Each leg of a 15 kg drone hangs from the underside of a 3 mm laminate plate, and this piece joins the two.

Take as datum the point where the leg's axis meets the plate. From there the leg leans 20° outward from plumb. It is a carbon tube, 18 × 16 mm, ground 0 to 0.05 mm undersize, and starts 10 mm down the axis. The plate has four 3.2 mm holes, 13.5 mm either side of the leaning plane, at 9.5 mm outward and 32 mm inward. M3 × 8 screws come down through them.

In a hard landing the ground pushes up with 110 N at a point 158 mm outboard, so 17.4 N m arrives here. Laminate dislikes point loads: spread them. A worn leg must come out with one key. It works in wet grass. 800 a year.

The landing levers the inner screws out of the plate. It tips about the flange's outer edge, 13.8 mm outward, with 110 N × 144 mm = 15.9 N m. With the screws 32 mm inward, the pull is 15.9 N m / 45.8 mm = 350 N for the pair. Holes only 9.5 mm inward would see 680 N. So the flange runs on inward as a tongue.

The tongue is 35 mm wide and 5 mm thick, which gives each screw its full 5 mm of thread. At its root, 22 mm from the screws, 350 N makes about 53 MPa, well within 6061-T6.

The flange is a 20° wedge, so the plate stays flat and the lean is cut into the metal. I mill the socket and outline square to the leg, then the seat on an angle plate. The tongue's underside takes a third set-up, from below at the same 20°, because the wedge overhangs its root.

The tube sits 28 mm deep in an 18.05 mm bore with 2 mm walls, against the flange. A 1.6 mm slit and one pinch screw hold it, so a leg changes with one key. A 14 mm hole through the flange saves weight. Wet carbon corrodes bare aluminium, so the finished part is anodised, bore included.

The part in FreeCAD (millimetres):

```python
"""Leg socket. The origin is the strut's top end, 10 down the leg's axis from the brief's datum.
Z runs down the strut, Y points inward. The wedge-shaped flange gives the splay."""

import math
import FreeCAD as App
import Part
from FreeCAD import Vector

M3 = 3
M3_CLEAR = 3.2
LEAD_IN = 0.5
STRUT_D = 18
SLIP = 0.05  # the tubes come ground, 0 to 0.05 under size
SOCKET_WALL = 2
LUG_W, LUG_L, LUG_REACH, LUG_ROOT, LUG_CORNER = 12, 7, 9.5, 2, 2.5  # the lug's length for each pinch screw
PINCH_REACH = 5.5  # tube's skin to the pinch screw
SLIT_W, SLIT_SAW, SLIT_BREAK, SLIT_STOP = 1.6, 40, 3, 5  # sawn slit
SPLAY = 20
LEG_SOCKET_L, LEG_WEDGE, LEG_VENT = 28, 10, 14
LEG_FLANGE_W, LEG_FLANGE_L, LEG_FLANGE_Y, LEG_FLANGE_CORNER = 35, 50, 12, 4
LEG_TONGUE_AT, LEG_TONGUE_T = 10, 5  # the flange runs on inward as a tongue, to spread the leg's moment
LEG_SCREW_X, LEG_SCREW_OUT = 13.5, (9.5, -32)
SIDES = (1, -1)
X_AXIS = Vector(1, 0, 0)


def paired(points):
    """Each place, left and right."""
    return [(side * x, back) for x, back in points for side in SIDES]


LEG_SCREWS = paired([(LEG_SCREW_X, out) for out in LEG_SCREW_OUT])
LEG_SEAT = App.Placement(Vector(0, 0, -LEG_WEDGE), App.Rotation(X_AXIS, 180 - SPLAY))  # its z points out of the flange


def tube_seat(tube, depth):
    """The bore for a tube, with its lead-in, from z = 0 up to the mouth."""
    r = (tube + SLIP) / 2
    bore = Part.makeCylinder(r, depth - LEAD_IN)
    mouth = Part.makeCone(r, r + LEAD_IN, LEAD_IN, Vector(0, 0, depth - LEAD_IN))
    return bore.fuse(mouth)


def socket_outline(tube):
    """A socket seen from its mouth: the barrel, and the lug beneath it."""
    r = tube / 2 + SOCKET_WALL
    root_x = LUG_W / 2 + LUG_ROOT
    root = Vector(root_x, -math.sqrt((r + LUG_ROOT) ** 2 - root_x ** 2), 0)
    on_barrel = root * (r / (r + LUG_ROOT))
    on_lug = root - Vector(LUG_ROOT, 0, 0)
    middle = root + ((on_barrel + on_lug) * 0.5 - root).normalize() * LUG_ROOT
    end = Vector(LUG_W / 2, -tube / 2 - LUG_REACH, 0)

    def left(p):
        return Vector(-p.x, p.y, p.z)

    return Part.Face(Part.Wire([
        Part.Arc(on_barrel, Vector(0, r, 0), left(on_barrel)).toShape(),
        Part.Arc(left(on_barrel), left(middle), left(on_lug)).toShape(),
        Part.LineSegment(left(on_lug), left(end)).toShape(),
        Part.LineSegment(left(end), end).toShape(),
        Part.LineSegment(end, on_lug).toShape(),
        Part.Arc(on_lug, middle, on_barrel).toShape(),
    ]))


def slit_saw_centre(tube, length):
    """Where the saw stops, as (Y, Z)."""
    return -(tube / 2 - SLIT_BREAK + SLIT_SAW / 2), length / 2 + SLIT_STOP


def pinch_heights(length, screws):
    return [length - (k + 0.5) * LUG_L for k in range(screws)]


def slit_socket(tube, length, screws=1):
    """A slit collar with its pinch screws' holes, standing on z = 0. The screws' heads lie toward -X."""
    saw_y, saw_z = slit_saw_centre(tube, length)
    lug_z = length - screws * LUG_L
    lug_end = -tube / 2 - LUG_REACH

    collar = socket_outline(tube).translated(Vector(0, 0, lug_z)).extrude(Vector(0, 0, screws * LUG_L))
    corners = [e for e in collar.Edges
               if abs(e.CenterOfMass.x) < 0.01 and abs(e.CenterOfMass.y - lug_end) < 0.01]
    collar = collar.makeFillet(LUG_CORNER, corners)
    socket = Part.makeCylinder(tube / 2 + SOCKET_WALL, lug_z).fuse(collar).removeSplitter()
    socket = socket.cut(tube_seat(tube, length))

    socket = socket.cut(Part.makeBox(SLIT_W, SLIT_SAW, length, Vector(-SLIT_W / 2, saw_y - SLIT_SAW / 2, saw_z)))
    socket = socket.cut(Part.makeCylinder(SLIT_SAW / 2, SLIT_W, Vector(-SLIT_W / 2, saw_y, saw_z), X_AXIS))
    for z in pinch_heights(length, screws):
        pinch = Vector(0, -tube / 2 - PINCH_REACH, z)
        socket = socket.cut(Part.makeCylinder(M3 / 2, LUG_W, pinch, X_AXIS))
        socket = socket.cut(Part.makeCylinder(M3_CLEAR / 2, LUG_W, pinch, -X_AXIS))
    return socket.removeSplitter()


def leg_flange_block():
    block = Part.makeBox(LEG_FLANGE_W, LEG_FLANGE_L, LEG_FLANGE_L,
                         Vector(-LEG_FLANGE_W / 2, LEG_FLANGE_Y - LEG_FLANGE_L / 2, -LEG_FLANGE_L))
    uprights = [e for e in block.Edges if abs(e.CenterOfMass.z + LEG_FLANGE_L / 2) < 0.01]
    return block.makeFillet(LEG_FLANGE_CORNER, uprights)


socket = leg_flange_block()
socket = socket.cut(Part.makeCylinder(LEG_VENT / 2, LEG_FLANGE_L, Vector(0, 0, -LEG_FLANGE_L)))

# cuts square to the leg's seat
below_seat = Part.makeBox(4 * LEG_FLANGE_W, 4 * LEG_FLANGE_L, 2 * LEG_FLANGE_L,
                          Vector(-2 * LEG_FLANGE_W, -2 * LEG_FLANGE_L, 0))
above_tongue = Part.makeBox(2 * LEG_FLANGE_W, LEG_FLANGE_L, LEG_FLANGE_L,
                            Vector(-LEG_FLANGE_W, -LEG_TONGUE_AT - LEG_FLANGE_L, -LEG_TONGUE_T - LEG_FLANGE_L))
screw_holes = [Part.makeCylinder(M3 / 2, 2 * LEG_FLANGE_L, Vector(x, y, -LEG_FLANGE_L)) for x, y in LEG_SCREWS]
for tool in [below_seat, above_tongue] + screw_holes:
    socket = socket.cut(tool.transformed(LEG_SEAT.toMatrix()))

socket = socket.fuse(slit_socket(STRUT_D, LEG_SOCKET_L)).removeSplitter()

result = socket
Part.show(result)
```
